Please design the main lengthwise beam of a small paddy vehicle's frame. There is one each side, so 2,000 a year.

Datum: front axle x = 0 (x to the rear), ground z = 0. The beam's centreline is 340 mm from the vehicle's middle.
- Floor bearers lie across its top at z = 796.
- Cross members 40 wide and 80 high, centred on z = 756, are welded to its inner side at x = 560 and 720.
- Engine cradle plates meet the inner side from x = -740.
- Outriggers 80 high meet the outer side; the last ends at x = 1,127.
- Plates 60 mm high are welded flat on the outer side.

It rests on the axles through brackets centred at x = 80 and 1,097. With the rear implement raised over a bump, the cross members push 18 kN down at x = 720 and 16 kN up at x = 560. The engine end adds 2 kN at x = -480. Width may be up to 60 mm. It works in mud and fertilizer.

Everything welds to flat sides, and the load is mostly vertical bending, so a rectangular tube on edge suits. I take 40 × 80 × 4 mm in S235, which welds easily. Its 80 mm height matches the cross members and outriggers, so they join over their full depth.

The rear support carries (18 × 640 - 16 × 480) / 1,017 = 3.8 kN. At x = 720 that bends the rail with 3.8 × 0.377 = 1.42 kN m. The section modulus is about 16 cm³, so the stress is 89 MPa against a yield of 235. The engine end alone gives less: 2 kN × 0.56 m = 1.1 kN m. With both loads the peak moves to x = 560 and stays at 1.4 kN m.

The tube is sawn square to 1,870 mm. It starts flush with the front cradle plate and ends 3 mm behind the last outrigger. It has no holes: every neighbour is welded on, so the walls stay whole where they are stressed.

A plain tube would have a 32 × 72 mm opening at each end. Paint does not reach far inside, so mud and fertilizer would rust the walls from within. A cap therefore closes each end: a 3 mm S235 plate, 36 × 76 mm with 6 mm corner radii, welded on all round. It is 2 mm smaller than the tube on every side, which leaves a ledge for the weld. The caps lie beyond all the neighbours' joints, and make the rail 1,876 mm long.

The part in build123d (millimetres):

```python
"""Rail. Here x = 0 is the front end of its tube, which lies at x = -740 on the vehicle; y and z start from its centreline, 340 mm from the vehicle's middle and 756 mm above the ground."""

from math import acos, sin, tan
from build123d import *

def rect(u0, u1, v0, v1, r=0):
    return [(u0, v0, r), (u1, v0, r), (u1, v1, r), (u0, v1, r)]


Z = Vector(0, 0, 1)
CUT = Mode.SUBTRACT
RAIL_W = 40
RAIL_H = 80
RAIL_FRONT = -740
RAIL_REAR = 1130
CAP_T = 3


def across(x):
    """u is y and v is z; the normal points to the rear."""
    return Plane.YZ.offset(x)


def runs(points, radii, closed):
    """Lines through the points, joined by tangent arcs."""
    edges, ends = [], []
    for k, (point, r) in enumerate(zip(points, radii)):
        if r and (closed or 0 < k < len(points) - 1):
            back, on = (points[k - 1] - point).normalized(), (points[(k + 1) % len(points)] - point).normalized()
            half = acos(back.dot(on)) / 2
            ends.append((point + back * r / tan(half), point + (back + on).normalized() * (r / sin(half) - r), point + on * r / tan(half)))
        else:
            ends.append((point,))
    for k, corner in enumerate(ends):
        if len(corner) == 3:
            edges.append(Edge.make_three_point_arc(*corner))
        if closed or k < len(ends) - 1:
            edges.append(Edge.make_line(corner[-1], ends[(k + 1) % len(ends)][0]))
    return Wire(edges)


def outline(plane, corners):
    points = [plane.from_local_coords((c[0], c[1], 0)) for c in corners]
    return Face(runs(points, [c[2] if len(c) > 2 else 0 for c in corners], True))


def inset(corners, by):
    """The outline moved inward, with its radii kept concentric."""
    points = [Vector(*c[:2]) for c in corners]
    sense = 1 if sum(points[k - 1].cross(p).Z for k, p in enumerate(points)) > 0 else -1
    moved = []
    for k, (point, corner) in enumerate(zip(points, corners)):
        come, go = (point - points[k - 1]).normalized(), (points[(k + 1) % len(points)] - point).normalized()
        point = point + Z.cross(come + go) * (sense * by / (1 + come.dot(go)))
        r = corner[2] if len(corner) > 2 else 0
        moved.append((point.X, point.Y, r and max(r - by * (1 if come.cross(go).Z * sense > 0 else -1), 0.5)))
    return moved


def pad(plane, corners, depth, mode=Mode.ADD):
    extrude(outline(plane, corners), amount=depth, dir=plane.z_dir, mode=mode)


def box_tube(plane, w, h, wall, length):
    section = rect(-w / 2, w / 2, -h / 2, h / 2, 2 * wall)
    pad(plane, section, length)
    pad(plane, inset(section, wall), length, CUT)


with BuildPart() as part:
    box_tube(across(0), RAIL_W, RAIL_H, 4, RAIL_REAR - RAIL_FRONT)
    for x in (-CAP_T, RAIL_REAR - RAIL_FRONT):  # end caps, welded on all round to keep mud and fertilizer out
        pad(across(x), rect(-18, 18, -38, 38, 6), CAP_T)

result = part.part
```
